Each wheel of a field cart is drawn onto its axle by one central M10 button-head screw. The screw must not dig into the wheel.

Measured from the axle's centre:
- The wheel's aluminium web is 6 mm thick with an 11 mm hole, and is clamped against the axle's end, a flat 23 mm across.
- The screw is 25 mm long under a head 17.5 mm across.
- The web's outer face lies in a round recess 66 mm across and 4 mm deep.
- Wheels come off for tyre repairs, so the seat must survive repeated tightening.
- Wet soil and fertiliser; hands and crops brush past the hub.
- Four wheels a cart, 80 pieces a year.

Under its head alone the screw would press on a ring only about 3 mm wide, in aluminium that is tightened again and again. A steel washer takes that wear.

At 3 mm thick it spreads the force from 17.5 to about 23.5 mm, which matches the axle's end behind the web, so the web is squeezed and not bent. It also leaves the screw 16 mm of thread in the axle. The 36 mm outside diameter covers the middle of the recess with room round it for fingers.

The seat is faced flat. The outer edge has a 1 mm chamfer, since it can be touched. It is turned and parted from C45 bar, tumbled, and zinc-plated against the wet.

CAD program (CadQuery, mm):

```python
"""Hub washer."""

import cadquery as cq

WASHER_D, WASHER_T = 36, 3
CLEAR = {3: 3.4, 4: 4.5, 5: 5.5, 6: 6.6, 8: 9, 10: 11}

result = (
    cq.Workplane("XY")
    .circle(WASHER_D / 2)
    .circle(CLEAR[10] / 2)
    .extrude(WASHER_T)
    .faces(">Z")
    .edges(cq.selectors.RadiusNthSelector(-1))
    .chamfer(1)
)
```
